A cargo drone needs a left side wall that also holds one battery's power inlet where a hand can reach it. Measured from the aircraft's axis on the floor plate's top (x outward, y aft, z up, mm), the plate's edge is at x 40 with 3.4 mm holes at (34.5, ±19); the deck fills z 30 to 32.5 out to x 40, with a rear shoulder that widens it from there at y 26 to x 55 at y 30, the battery's side is at x 43.5 from z 34 up, and arm roots have corners near (45, ±33). A 25 mm strap centred on y 1 passes under the deck and up the battery. The XT90 inlet (10.5 x 21, long side along y) seats at (55, 24.5, 54), leaning 19 degrees outward, and is pulled along its axis with 50 N; its two 6.3 mm leads, already soldered at both ends, enter the body at y ±7.5, z 9. A USB plug must reach a board at z 16. Yearly need: 500.

The inlet stands well above the wall, with the deck, battery and strap in between. A neck 5 x 10 mm rises through the space left: it starts at y 15, behind the strap's edge at 13.5, and passes 1 mm outside the battery. At z 34 the plug's leaning axis runs about 1 mm from the neck's centre in x and 4.5 mm in y, so a straight pull bends it little; a hard sideways push is what it resists least.

The inlet is glued 12 mm deep in a keyed sleeve, on a 4 mm floor. Since its leads are soldered at both ends, they slip in through a slit in the sleeve's rear end.

The 2 mm wall has one notch that comes down over both leads, open to a 13 mm USB window, and a shallow one for the strap. Two full-height columns take the screws and stiffen the wall. PA12 printing makes the tilted sleeve and wall in one piece without a tool.

The model, in FreeCAD:

```python
"""Left cover. Its neck rises past the deck's waist to the tilted plug sleeve."""

import math

import FreeCAD as App
import Part
from FreeCAD import Vector

ARM_T = 4
ARM_GAP = 22
TAPPING_PILOT = 2.3
LEAD_IN = 0.4
BASE_T, DECK_T = 3, 2.5
Z_BASE = 69  # underside of the bottom plate
Z_LOWER = Z_BASE + BASE_T
Z_GAP = Z_LOWER + ARM_T
Z_UPPER = Z_GAP + ARM_GAP
Z_DECK = Z_UPPER + ARM_T
Z_TOP = Z_DECK + DECK_T
BAY_H = Z_DECK - Z_LOWER
WAIST_X = 40
WAIST_Y = 22
COVER_T, COVER_INSET, COVER_PLAY = 2, 1.5, 0.3
COVER_H = BAY_H - COVER_PLAY
SIDE_BOSS = (34.5, 19)
BOSS_D, BOSS_H = 7, 10
COLUMN_W = 8.5  # the side covers' bosses rise to the deck
NECK_X, NECK_Y = (44.5, 49.5), (15, 25)  # carries the left plug past the deck and the pack, behind the strap
WING = (46, 32)  # where a side cover meets the arm's root
USB_WINDOW = (13, 13)  # for the flight controller's plug, open to the leads' notch
STACK_FOOT = 4
STACK_COLLAR = 6
BOARD_T = 1.6
POWER_T = 2
POWER_IN_Y = 7.5
GROMMET_FLANGE = 2
Z_BOARD = Z_LOWER + STACK_FOOT
Z_GROMMET = Z_BOARD + POWER_T + STACK_COLLAR
Z_FLIGHT = Z_GROMMET + GROMMET_FLANGE
PAD_T = 1.5
Z_PACK = Z_TOP + PAD_T
STRAP_W, STRAP_T, STRAP_Y = 25, 2, 1
PLUG_W = 21
PLUG_T = 10.5
PLUG_PITCH = 11
SLEEVE_WALL, SLEEVE_ABOVE, SLEEVE_BELOW, SLEEVE_PLAY = 2, 12, 4, 0.2
LEFT_PLUG, LEFT_PLUG_TILT = (55, 24.5, 126), 19
LEAD_D = 6.3
Z_LEAD = Z_BOARD + POWER_T + LEAD_D / 2  # the leads lie on their pads, and their cores turn down into the holes
LEFT_PLUG_PLACE = App.Placement(Vector(*LEFT_PLUG), App.Rotation(Vector(0, 1, 0), LEFT_PLUG_TILT))
SIDE_X = WAIST_X - COVER_INSET


def polygon_face(points):
    return Part.Face(Part.makePolygon(points + points[:1]))


def rounded_box(size, corner, axis, radius):
    """A box with its four edges along the axis rounded."""
    box = Part.makeBox(*size, corner)
    edges = [e for e in box.Edges if abs(e.tangentAt(e.FirstParameter).dot(axis)) > 0.99]
    return box.makeFillet(radius, edges)


def plug_section(grow=0):
    """The keyed XT90 outline, long along y: plus toward -y, minus and the chamfers toward +y."""
    x, y = PLUG_T / 2 + grow, PLUG_W / 2 + grow
    c, r = 3 + 0.6 * grow, 1.2 + grow
    k = r * (1 - math.sqrt(0.5))
    sides = Part.makePolygon([Vector(x, r - y), Vector(x, y - c), Vector(x - c, y),
                              Vector(c - x, y), Vector(-x, y - c), Vector(-x, r - y)])
    return Part.Face(Part.Wire([
        Part.LineSegment(Vector(r - x, -y), Vector(x - r, -y)).toShape(),
        Part.Arc(Vector(x - r, -y), Vector(x - k, k - y), Vector(x, r - y)).toShape(),
        *sides.Edges,
        Part.Arc(Vector(-x, r - y), Vector(k - x, k - y), Vector(r - x, -y)).toShape(),
    ]))


def plug_sleeve():
    """Holds an inlet on a shoulder. The leads, soldered at both ends already, slip in through a slit at the rear end and leave through the floor."""
    sleeve = plug_section(SLEEVE_WALL).extrude(Vector(0, 0, SLEEVE_BELOW + SLEEVE_ABOVE))
    sleeve.translate(Vector(0, 0, -SLEEVE_BELOW))
    sleeve = sleeve.cut(plug_section(SLEEVE_PLAY).extrude(Vector(0, 0, SLEEVE_ABOVE)))
    top = max(sleeve.Faces, key=lambda f: f.CenterOfMass.z)
    mouth = min(top.Wires, key=lambda w: w.BoundBox.DiagonalLength)
    sleeve = sleeve.makeChamfer(LEAD_IN, mouth.Edges)
    r, y = (LEAD_D + 1.5) / 2, PLUG_PITCH / 2
    slot = Part.Face(Part.Wire([
        Part.LineSegment(Vector(r, -y), Vector(r, y)).toShape(),
        Part.Arc(Vector(r, y), Vector(0, y + r), Vector(-r, y)).toShape(),
        Part.LineSegment(Vector(-r, y), Vector(-r, -y)).toShape(),
        Part.Arc(Vector(-r, -y), Vector(0, -y - r), Vector(r, -y)).toShape(),
    ]))
    sleeve = sleeve.cut(slot.extrude(Vector(0, 0, -SLEEVE_BELOW)))
    slit = Part.makeBox(LEAD_D, PLUG_W, 2 * SLEEVE_ABOVE, Vector(-LEAD_D / 2, 0, -SLEEVE_ABOVE))
    return sleeve.cut(slit).removeSplitter()


def side_wall(notches, width):
    """The +x wall between two arm roots, with two screw columns, the strap's notch, and notches that come down over the battery leads."""
    flare = [(SIDE_X, WAIST_Y + 0.5), WING, (WING[0] - 2.5, WING[1]), (SIDE_X - COVER_T, WAIST_Y + 1)]
    outline = flare + [(x, -y) for x, y in reversed(flare)]
    wall = polygon_face([Vector(x, y, 0) for x, y in outline]).extrude(Vector(0, 0, COVER_H))
    column_l = SIDE_X - SIDE_BOSS[0] + BOSS_D / 2
    columns = []
    for side in (1, -1):
        y = side * (SIDE_BOSS[1] + (COLUMN_W - BOSS_D) / 2)
        columns.append(rounded_box((column_l, COLUMN_W, COVER_H), Vector(SIDE_X - column_l, y - COLUMN_W / 2, 0),
                                   Vector(0, 0, 1), 1))
    wall = wall.multiFuse(columns).removeSplitter()
    for side in (1, -1):
        foot = Vector(SIDE_BOSS[0], side * SIDE_BOSS[1], 0)
        wall = wall.cut(Part.makeCylinder(TAPPING_PILOT / 2, BOSS_H - 1.5, foot))
        wall = wall.cut(Part.makeCone(TAPPING_PILOT / 2 + LEAD_IN, TAPPING_PILOT / 2, LEAD_IN, foot))
    wall = wall.cut(Part.makeBox(COVER_T, STRAP_W + 2, 2 * STRAP_T + 1,
                                 Vector(SIDE_X - COVER_T, STRAP_Y - STRAP_W / 2 - 1, BAY_H - STRAP_T - 0.5)))
    height = 2 * (Z_LEAD - Z_LOWER) + LEAD_D + 2
    for y in notches:
        wall = wall.cut(rounded_box((COVER_T, width, height), Vector(SIDE_X - COVER_T, y - width / 2, -height / 2),
                                    Vector(1, 0, 0), 3))
    return wall.removeSplitter()


place = App.Placement(Vector(0, 0, -Z_LOWER), App.Rotation()) * LEFT_PLUG_PLACE
outer, inner = [place.multVec(Vector(-PLUG_T / 2 - wall, 0, t))
                for wall, t in ((0.6, -SLEEVE_BELOW + 1), (SLEEVE_WALL - 0.3, SLEEVE_ABOVE - 4))]
cover = side_wall([0], 2 * POWER_IN_Y + LEAD_D + 2.6)
neck_outline = [(SIDE_X - COVER_T, 13), (SIDE_X + 1, 13), (NECK_X[1], 21), (NECK_X[1], outer.z - 1), (outer.x, outer.z), (inner.x, inner.z), (NECK_X[0], outer.z),
                (NECK_X[0], Z_PACK - Z_LOWER), (WAIST_X + 1, COVER_H), (SIDE_X - COVER_T, COVER_H)]
neck = polygon_face([Vector(x, NECK_Y[0], z) for x, z in neck_outline]).extrude(Vector(0, NECK_Y[1] - NECK_Y[0], 0))
cover = cover.fuse(neck).removeSplitter()
cover = cover.fuse(plug_sleeve().transformed(place.toMatrix())).removeSplitter()
usb_window = rounded_box((COVER_T, *USB_WINDOW),
                         Vector(SIDE_X - COVER_T, -USB_WINDOW[0] / 2, Z_FLIGHT + BOARD_T - Z_LOWER - USB_WINDOW[1] / 2),
                         Vector(1, 0, 0), 2)
cover = cover.cut(usb_window).removeSplitter()

result = cover
Part.show(result)
```
